Inside a dry pressure sphere, the control electronics need one carrier that lifts out whole. It rests on a ring-shaped ledge, 354 mm in inner diameter, with eight M5 threads on a 184 mm radius, the first at 22.5 degrees. The sphere's mouth is 390 mm across.

From the centre of the ring, it carries:
- on the outer face, a board on M3 spacers at (±80, -63), (±80, -153), (0, -82) and (0, -121);
- on the ledge side, a multiplexer giving off 8 W, with M4 screws at (±53, 118);
- also there, an attitude sensor with M4 screws at (-100, ±30);
- an M4 earth screw at (135, -66).

About twenty cables cross from one side to the other. The heat has to reach the sphere's wall. We build six a year.

Heat and earthing both ask for bare metal, so the carrier is a plain disc of uncoated 6061, 6 mm thick. At 386 mm across it has 2 mm of room all round in the mouth, and overlaps the ledge by 16 mm. Thermal paste in that ring passes the modules' heat to the shell.

Six millimetres are enough to tap, so board spacers, modules and earth lug screw straight into the disc with no nuts behind. Eight 5.5 mm holes match the ledge.

The cables cross through a 100 mm window in the middle. There it stays clear of the board, whose nearest spacer stands 82 mm from the centre, and every cable has a short way to either side. Laser cutting, drilling and tapping make the whole part; it has no bends. The tapping holes, 2.5 mm for M3 and 3.3 mm for M4, are drilled, as they are too narrow for a laser to cut cleanly through 6 mm of aluminium.

The part in CadQuery (millimetres):

```python
"""Control tray."""

import cadquery as cq

SIDES = (-1, 1)


def corners_of(x, y):
    return [(a * x, b * y) for a in SIDES for b in SIDES]


TRAY_R, TRAY_T, TRAY_WINDOW, TRAY_SCREWS_R = 193, 6, 100, 184
BRICK = (116, 60, 26)
CUBE = (70, 50, 45)
BRICK_SEAT = cq.Location((0, 118, 0))
CUBE_SEAT = cq.Location((-100, 0, 0), (0, 0, 1), 90)
BOARD_SEAT = (0, -108)
TRAY_EARTH = (135, -66)
CONTROL_BOARD_HOLES = corners_of(80, 45) + [(0, 26), (0, -13)]


def module_screws(place, size):
    spots = [place * cq.Location((side * (size[0] / 2 - 5), 0, 0)) for side in SIDES]
    return [spot.toTuple()[0][:2] for spot in spots]


m4 = [TRAY_EARTH] + module_screws(BRICK_SEAT, BRICK) + module_screws(CUBE_SEAT, CUBE)
m3 = [(BOARD_SEAT[0] + x, BOARD_SEAT[1] + y) for x, y in CONTROL_BOARD_HOLES]

result = (
    cq.Workplane("XY")
    .circle(TRAY_R)
    .circle(TRAY_WINDOW / 2)
    .extrude(TRAY_T)
    .faces(">Z")
    .workplane(origin=(0, 0, TRAY_T))
    .polarArray(TRAY_SCREWS_R, 22.5, 360, 8)
    .hole(5.5)
    .pushPoints(m4)
    .hole(4)
    .pushPoints(m3)
    .hole(3)
)
```
